- Leads waste from the bowl of a spin coater into a fixed drain block. The bowl is lifted out by hand, and the stub must come out of the block with it and seal again when it returns.
- Datum: upper face of the bowl's floor, on the drain's axis, 45 mm left of the spindle; heights upward.
- Bowl: 304 stainless floor, 1.5 mm thick, with an 11 mm hole. Nothing may stand above the floor, or liquid stays behind.
- Drain block: top at −2.5, socket 12 mm across with a 60° lead-in that ends at −3.5. Its side outlet begins at −19 and must stay free.
- Seal in the socket: O-ring 9.5 × 1.5 mm.
- Clear bore at least 8 mm, so that a skin of dried resist doesn't close it.
- No pressure; photoresist, PGMEA, acetone, isopropanol and water pass daily.
- 100 a year.

The stub stays with the bowl and plugs into the block, so it is welded at the top and carries its seal below. I turn it from 304 bar, the same steel as the bowl, and polish it after welding.

- A 10.9 mm neck fills the floor's hole and ends flush with the floor. Below it the body widens to 11.9 mm, and this shoulder sets the depth for welding.
- The bore is 8 mm, the least allowed. A wider one would thin the wall under the O-ring, which is 0.85 mm.
- The groove's root is 9.7 mm across. In the 12 mm socket that leaves 1.15 mm for a 1.5 mm ring, a squeeze of 23%.
- The groove's middle lies 6 mm below the floor, so the ring seals in the straight socket, past the lead-in.
- The stub ends at −9, well above the side outlet. Its last millimetre tapers by 0.5 mm a side, which helps the ring on and the stub into its socket.

CAD program (OpenSCAD, mm):

```openscad
// Drain stub.

$fn = 96;

LEAD = 0.5;
BOWL_Z = 120.5;
BOWL_T = 1.5;  // the floor bears a hand's 100 N on the rim with 118 MPa
FLOOR_Z = BOWL_Z + BOWL_T;
GLAND_DEPTH = 1.15;
GLAND_W = 2.1;
SEAL_LEAD = 1;  // length of the taper that leads a seal in
DRAIN_D = 12;
STUB_L = 9;
STUB_D = 11.9;
STUB_BORE = 8;
STUB_NECK = 10.9;
STUB_RING_Z = 116;

// The neck lies flush in the bowl's floor and is welded to it.
module stub() {
    shank = STUB_D / 2;
    bore = STUB_BORE / 2;
    ring = STUB_RING_Z - FLOOR_Z;
    root = DRAIN_D / 2 - GLAND_DEPTH;
    rotate_extrude()
        polygon([
            [bore, 0], [bore, -STUB_L], [shank - LEAD, -STUB_L], [shank, SEAL_LEAD - STUB_L],
            [shank, ring - GLAND_W / 2], [root, ring - GLAND_W / 2],
            [root, ring + GLAND_W / 2], [shank, ring + GLAND_W / 2],
            [shank, -BOWL_T], [STUB_NECK / 2, -BOWL_T], [STUB_NECK / 2, 0]
        ]);
}

stub();
```
